A toy robot's right shoulder is a hollow pod on the arm's swing axis, and this is its front half, closing on the back half in the plane of that axis; distances run outward from where the axis leaves the torso. It must key a friction disc, 13.5 mm square from 0.4 to 2.7 mm with a 16 mm plate beyond, that passes 0.07 N m, and at 16.3 mm carry on a fore-and-aft axis an arm head 23 mm across, 12 mm thick and bored 6.2 mm, with a 6 x 1.5 mm rubber ring on its front to be squeezed to 1.2 mm. The arm's neck, 7 mm wide toward the torso and 9 mm outward of its centre line, hangs 5 degrees inward of square and spreads by 95; a 2 x 8 screw comes from the back half, and a trim piece 1 mm deep covers the front, its 2.4 mm peg 7 mm above the axis at 18.5 mm. Yearly need: 200,000.

One moulded post does most of the work: it is the arm's pivot, presses the ring and takes the screw. It is 6 mm across and tapers slightly to its end, 7.2 mm behind the joint plane. Round its root a 9 mm hub stops 7.2 mm in front of that plane. The arm's face is at 6 mm, so the ring is left 1.2 mm.

A solid post would sink, so the screw's pilot cores it from behind and a 3 mm hole from the front. The trim piece hides that hole in its 1 mm recess.

The shell is ABS with 2 mm walls, pulled forward. Half of the disc's square opening lies in the end wall. The slot for the arm's neck is open to the joint, and its two ends stop the spread at 0 and 95 degrees. A 2 mm dowel, away from the pivot, keeps the halves from turning on their single screw.

The model, in CadQuery:

```python
"""Right pod front.

z runs outward along the swing axis from where it leaves the torso, and -y is the front. The left piece is drawn first, with +x down;
mirrored at the end, the right one has +x up.
"""

import math
import cadquery as cq

WALL = 1.6
DRAFT, RIB_DRAFT, SKIN_DRAFT = 1, 0.6, 1.5
SHUT_DRAFT = 3  # the edge of a notch, along which cavity and core shut on each other
FAR = 45  # beyond every shell
PILOT_D = 1.6
SPIGOT_IN = 1.2
PEG_D = 2.4  # locates a trim piece
RING_CORD = 1.5
RING_SQUEEZE = 0.3
SHOULDER_TILT = 18
SPREAD_RANGE = (0, 95)
POD = ((0.5, -14, 14.2, 15.5, 15.5, 2.8), (4, -14.8, 14.4, 17, 17, 2.9), (12, -14.6, 14.6, 18, 18, 3), (20, -14.8, 14.4, 17.5, 17.5, 3),
       (24.5, -14.4, 11.3, 15.5, 15.5, 2.8), (27.3, -10.5, 6.8, 12.3, 12.3, 2.6), (28.8, -5, 1.5, 8.5, 8.5, 2.4))
POD_WALL, INSERT_SUNK = 2, 1
INSERT = ((-18, 6.3), (3, 7.5, 4), (6.5, 14.5, 6), (2, 21.5, 4), (-18, 22.5))
INSERT_PEG = (-7, 18.5)
SPREAD_AT, ARM_HANG = 16.3, 13  # the spread axis along the swing axis; the arm's angle from plumb
DISC_SQUARE = 13.5
ARM_HEAD_DEPTH = 6
ARM_NECK = (-7, 9)
PIVOT_D = 6
HUB_D = 9


def sin(a):
    return math.sin(math.radians(a))


def cos(a):
    return math.cos(math.radians(a))


def tan(a):
    return math.tan(math.radians(a))


def swung(point, about, angle):
    a, b = point[0] - about[0], point[1] - about[1]
    return about[0] + a * cos(angle) - b * sin(angle), about[1] + a * sin(angle) + b * cos(angle)


def spot(a, b, h=0):
    """The place (a, b) on the parting, h toward the front."""
    return cq.Vector(a, -h, b)


def post(at, d, h0, h1, draft=0):
    """A round post or hole, d across at h0, that widens toward h1 by its draft."""
    start, way, length = spot(*at, h0), spot(0, 0, h1 - h0), abs(h1 - h0)
    if draft:
        solid = cq.Solid.makeCone(d / 2, d / 2 + length * tan(draft), length, start, way)
    else:
        solid = cq.Solid.makeCylinder(d / 2, length, start, way)
    return cq.Workplane(obj=solid)


def outline(corners, h=0, inset=0):
    """A closed wire through corners (a, b) or (a, b, radius), counterclockwise and convex, moved in by inset."""
    points = [cq.Vector(c[0], c[1]) for c in corners]
    path = cq.Workplane("XZ", origin=(0, -h, 0))
    for k, corner in enumerate(corners):
        into = (points[k] - points[k - 1]).normalized()
        out = (points[(k + 1) % len(points)] - points[k]).normalized()
        bend = into.getAngle(out)
        left = (out - into).normalized()
        tip = points[k] + left * (inset / math.cos(bend / 2))
        if len(corner) > 2:
            r = corner[2] - inset
            leg = r * math.tan(bend / 2)
            start, middle, end = tip - into * leg, tip + left * (r / math.cos(bend / 2) - r), tip + out * leg
            path = path.lineTo(start.x, start.y).threePointArc((middle.x, middle.y), (end.x, end.y))
        elif k:
            path = path.lineTo(tip.x, tip.y)
        else:
            path = path.moveTo(tip.x, tip.y)
    return path.close().val()


def slab(corners, h0, h1, draft, inset=0):
    """An outline drawn from h0 to h1; it widens by its draft."""
    wires = [outline(corners, h0, inset), outline(corners, h1, inset - abs(h1 - h0) * tan(draft))]
    return cq.Workplane(obj=cq.Solid.makeLoft(wires, True))


def box(a0, a1, b0, b1):
    return (a0, b0), (a1, b0), (a1, b1), (a0, b1)


def below(inset):
    """Rooms reach a little past the parting, skins end on it."""
    return -0.3 if inset > 0 else 0


def smooth(xs, values):
    """A curve through the values that never overshoots them."""
    rates = [(v - u) / (b - a) for a, b, u, v in zip(xs, xs[1:], values, values[1:])]
    slopes = [rates[0], *(2 * p * q / (p + q) if p * q > 0 else 0 for p, q in zip(rates, rates[1:])), rates[-1]]

    def value(x):
        k = min(max(sum(a <= x for a in xs) - 1, 0), len(xs) - 2)
        h = xs[k + 1] - xs[k]
        t = min(max((x - xs[k]) / h, 0), 1)
        return ((1 + 2 * t) * (1 - t) ** 2 * values[k] + t * (1 - t) ** 2 * h * slopes[k]
                + t * t * (3 - 2 * t) * values[k + 1] + t * t * (t - 1) * h * slopes[k + 1])
    return value


def profile(rows, inset=0):
    """For a body of rows: its two edges on the parting, its depth toward the front and its fullness, at any z."""
    zs = [r[0] for r in rows]
    low, high, deep, full = (smooth(zs, [sign * r[k] for r in rows]) for k, sign in ((1, -1), (2, 1), (3, 1), (5, 1)))

    def inside(f, z):
        return min(f(z + inset * sin(t)) - inset * cos(t) for t in range(-90, 91, 6))

    return lambda z: (-inside(low, z), inside(high, z), inside(deep, z), full(z))


def depth(rows, at, inset=0):
    """How far a body's skin lies from the parting at that place."""
    a0, a1, deep, n = profile(rows, inset)(at[1])
    return deep * max(1 - abs((2 * at[0] - a0 - a1) / (a1 - a0)) ** n, 0) ** (1 / n)


def hull(rows, inset=0, sections=18):
    """Half of a smooth body lofted along z, moved in by inset. Its sides and ends lean in from the parting."""
    shape, past = profile(rows, inset), 0.6
    z0, z1 = rows[0][0] + inset, rows[-1][0] - inset
    fine = [(z, *shape(z)) for z in (z0 + (z1 - z0) * k / 120 for k in range(121))]
    run = [0]
    for p, q in zip(fine, fine[1:]):
        run.append(run[-1] + math.hypot(q[0] - p[0], max(abs(v - u) for u, v in zip(p[1:4], q[1:4]))))
    height, wires = smooth(run, [f[0] for f in fine]), []
    for k in range(sections):
        z = height(run[-1] * k / (sections - 1))
        a0, a1, deep, n = shape(z)
        half, tilt, points = (a1 - a0) / 2, tan(DRAFT) * (1 - 2 * k / (sections - 1)), []
        for t in range(0, 181, 10):
            r = (abs(cos(t)) ** n + abs(sin(t)) ** n) ** (-1 / n)
            h = (deep + past) * r * sin(t) - past
            points.append(spot((a0 + a1) / 2 + (half - h * tan(SKIN_DRAFT)) * r * cos(t), z + tilt * h, h))
        ends = [spot(-tan(SKIN_DRAFT), s * tilt, s) * ((deep + past) * math.pi / 18) for s in (1, -1)]
        skin = cq.Edge.makeSpline(points, tangents=ends, parameters=list(range(19)), scale=False)
        wires.append(cq.Wire.assembleEdges([skin, cq.Edge.makeLine(points[-1], points[0])]))
    front = cq.Workplane("XZ", origin=(0, -below(inset), 0)).rect(100, 100).extrude(FAR)
    return cq.Workplane(obj=cq.Solid.makeLoft(wires)).intersect(front)


def sunk(rows, deep, corners, start=-0.2):
    """A recess that follows a body's skin."""
    return slab(corners, start, FAR, RIB_DRAFT).cut(hull(rows, deep))


def notch(corners, deep, inset=0):
    """An opening from the parting, whose outline holds at its deep end. Its edges lean, so that the mould shuts off on them."""
    return slab(corners, deep, -1, SHUT_DRAFT, inset)


SPREAD = (0, SPREAD_AT)
POD_TURN = 90 - SHOULDER_TILT + ARM_HANG  # from the pod's frame to the arm's
RING_GAP = RING_CORD - RING_SQUEEZE


def pod_notches():
    """The slot in which the arm spreads, whose ends stop the arm's neck; and the square for the friction disc."""
    square = DISC_SQUARE / 2 + 0.15
    shut, wide = ([swung((x, SPREAD_AT - along), SPREAD, POD_TURN + spread) for along in (20, 5)] for x, spread in zip(ARM_NECK, SPREAD_RANGE))
    slot = notch((shut[0], (20, SPREAD_AT + 20), *wide, shut[1]), ARM_HEAD_DEPTH + 0.3, 0.1)
    return slot, notch(box(-square, square, -1, 3.2), square - 0.05, 0.1)


def pod_shell(*inside):
    room = hull(POD, POD_WALL)
    slot, square = pod_notches()
    for solid in inside:
        room = room.cut(solid)
        slot = slot.cut(solid)
    return hull(POD).cut(room).cut(slot).cut(square)


POD_DOWEL, POD_DOWEL_D, POD_SEAT = (-10, 6.9), 2, ARM_HEAD_DEPTH + SPIGOT_IN


def dowel_boss():
    """A boss tied to the pod's top by a web."""
    a, b = POD_DOWEL
    return post(POD_DOWEL, 3.8, -1, FAR, RIB_DRAFT), slab(box(a - 5, a, b - 1.3, b + 1.3), -1, FAR, RIB_DRAFT)


def pivot_core():
    """Cores the pivot from outside, under the insert."""
    return post(SPREAD, 3, 3, FAR, RIB_DRAFT)


def hub(at, face):
    """A post whose face presses the friction ring all round."""
    return post(at, HUB_D, face, FAR, RIB_DRAFT)


def make_left_pod_front():
    """Its post is the pivot on which the arm spreads."""
    face = ARM_HEAD_DEPTH + RING_GAP
    return (
        pod_shell(hub(SPREAD, face), *dowel_boss())
        .cut(sunk(POD, INSERT_SUNK, INSERT))
        .cut(post(INSERT_PEG, PEG_D + 0.1, depth(POD, INSERT_PEG, WALL + 2), FAR))
        .union(post(SPREAD, PIVOT_D, face + 0.5, -ARM_HEAD_DEPTH - SPIGOT_IN, -RIB_DRAFT))
        .union(post(POD_DOWEL, POD_DOWEL_D, 0.5, -2.5))
        .cut(post(SPREAD, PILOT_D, -POD_SEAT - 0.1, 4, -RIB_DRAFT))
        .cut(pivot_core())
    )


piece = make_left_pod_front()

result = piece.mirror("YZ")
```
